- Forms the roof of the suction space under a cleaning crawler, between two roller chambers. Water carries grit beneath it to a pump inlet.
- Datum: crawler's centre on the floor, x forward, z up.
- Flow: 3.9 litres a second, arriving from both ends and under the side skirts. It enters through gaps at the floor: 3,140 mm² round the two roller chambers, and 1.5 mm under each side skirt, which is 378 mm long. It should move at 0.5 m/s or more to carry grit.
- Side plates: inner faces at y = ±134. A rubber skirt held to 2.5 mm is clamped between each plate and this part by M4 screws at x = ±75 and ±165, z = 27.5, driven from outside.
- Roller chambers: walls at x = ±189.1.
- Pump inlet: 80 x 120 mm with 16 mm corners, centred at (133, 0), passes through.
- A junction box stands on top, on four M4 screws at (10 ± 51.5, -77 ± 20).
- Weld beads 1 mm high pass below.
- 12 a year, under water.

Flow speed sets the height. With the roof's underside 13 mm above the floor and 263 mm of width, the two ends offer 6,840 mm². All 3.9 litres a second through them gives 0.57 m/s, but only if none comes in elsewhere. Side skirts that end 1.5 mm above the floor add 1,134 mm² to the chambers' 3,140 mm², so by area about 27% would come in at the sides. That would leave the ends at most 2.9 litres a second, or 0.42 m/s, which misses the 0.5 m/s needed. The skirts' designer is therefore asked to make both side skirts 1.5 mm deeper, so that they just reach the floor; their rubber bends over a weld bead. The 0.5 mm gap round the pump inlet, 187 mm² in all, then still lets in about 6% from above, which leaves the ends 0.54 m/s. A gap of 0.3 mm under both skirts, from cutting or wear, leaves them 0.50 m/s; a wider one misses the need, so skirts worn further must be replaced. The roof also clears a weld bead by 12 mm.

The part is a shallow tray of 1.9 mm 5052 aluminium, laser-cut and folded. This alloy bends well, here to a 2 mm inside radius. All four edges turn up to z = 36. The side legs back the skirts, and all four stiffen the roof that carries the box. The corners are cut back 6 mm so that the folds don't collide. The chamber walls stand 378.2 mm apart. A tray 378 mm long over its end legs would leave 0.1 mm at each end, less than ordinary folding holds. It is therefore 377 mm long, and the drawing allows ±0.5 mm, which leaves 0.35 to 0.85 mm at each end. Water that comes down there still runs under the whole roof.

Eight 5.4 mm holes in the side legs take self-clinching M4 nuts, so the screws can be driven from outside with nothing held behind. The inlet's opening is 81 x 121 mm, a gap of 0.5 mm all round.

The part in CadQuery (millimetres):

```python
"""Suction hood. A belly close over the floor, to speed up the water that carries grit from both rollers to the pump inlet."""

import math
import cadquery as cq

PUMP_X = 133
PLATE_IN = 134
PLATE_BOTTOM = 13
HOOD_T, HOOD_BEND, HOOD_X, HOOD_TOP, HOOD_NOTCH = 1.9, 2, 188.5, 36, 6  # 377 +/-0.5 long, between chamber walls 378.2 apart
HOOD_SCREW_Z, HOOD_SCREW_XS = 27.5, (-165, -75, 75, 165)
SKIRT_SPACER_L = 2.5
HOOD_Y = PLATE_IN - SKIRT_SPACER_L
CLINCH_HOLE = 5.4
INLET_SHAPE = (80, 120, 16)
INLET_PLAY = 0.5
BOX_AT = (10, -77)
BOX_FOOT_SCREWS = (103, 40)
CLEAR = {3: 3.4, 4: 4.5, 5: 5.5, 6: 6.6, 8: 9}
SIDES = (-1, 1)


def polar(radius, angle, centre=(0, 0)):
    return (centre[0] + radius * math.cos(math.radians(angle)), centre[1] + radius * math.sin(math.radians(angle)))


def corners_of(spacing):
    return [(i * spacing[0] / 2, j * spacing[1] / 2) for i in SIDES for j in SIDES]


HOOD_SCREWS = [(x, HOOD_SCREW_Z) for x in HOOD_SCREW_XS]


def bent_leg(plane, thickness, bend, flat, leg):
    """The section of a bent edge: its outer corner is the plane's origin, the flat runs along +x and the leg along +y."""
    outer = bend + thickness
    centre = (outer, outer)
    return (
        cq.Workplane(plane)
        .moveTo(flat, 0)
        .lineTo(outer, 0)
        .threePointArc(polar(outer, 225, centre), (0, outer))
        .lineTo(0, leg)
        .lineTo(thickness, leg)
        .lineTo(thickness, outer)
        .threePointArc(polar(bend, 225, centre), (outer, thickness))
        .lineTo(flat, thickness)
        .close()
    )


BOX_SCREWS = [(BOX_AT[0] + x, BOX_AT[1] + y) for x, y in corners_of(BOX_FOOT_SCREWS)]


def grown(shape, by):
    """A rounded rectangle's length, width and radius, offset outward."""
    return shape[0] + 2 * by, shape[1] + 2 * by, shape[2] + by


hood = (
    cq.Workplane("XY", origin=(0, 0, PLATE_BOTTOM))
    .rect(2 * (HOOD_X - HOOD_NOTCH), 2 * (HOOD_Y - HOOD_NOTCH))
    .pushPoints(BOX_SCREWS)
    .circle(CLEAR[4] / 2)
    .extrude(HOOD_T)
)

inlet_length, inlet_width, inlet_radius = grown(INLET_SHAPE, INLET_PLAY)
inlet = (
    cq.Workplane("XY", origin=(PUMP_X, 0, PLATE_BOTTOM))
    .rect(inlet_length, inlet_width)
    .extrude(HOOD_T)
    .edges("|Z")
    .fillet(inlet_radius)
)
hood = hood.cut(inlet)

for angle, reach, span in ((0, HOOD_X, HOOD_Y), (90, HOOD_Y, HOOD_X), (180, HOOD_X, HOOD_Y), (270, HOOD_Y, HOOD_X)):
    edge = cq.Plane(origin=(*polar(reach, angle), PLATE_BOTTOM), xDir=(*polar(-1, angle), 0), normal=(*polar(1, angle + 90), 0))
    leg = bent_leg(edge, HOOD_T, HOOD_BEND, HOOD_NOTCH, HOOD_TOP - PLATE_BOTTOM)
    hood = hood.union(leg.extrude(span - HOOD_NOTCH, both=True))

# each drill passes through both long legs
clinch_holes = cq.Workplane("XZ").pushPoints(HOOD_SCREWS).circle(CLINCH_HOLE / 2).extrude(HOOD_Y + 1, both=True)
hood = hood.cut(clinch_holes)

result = hood
```
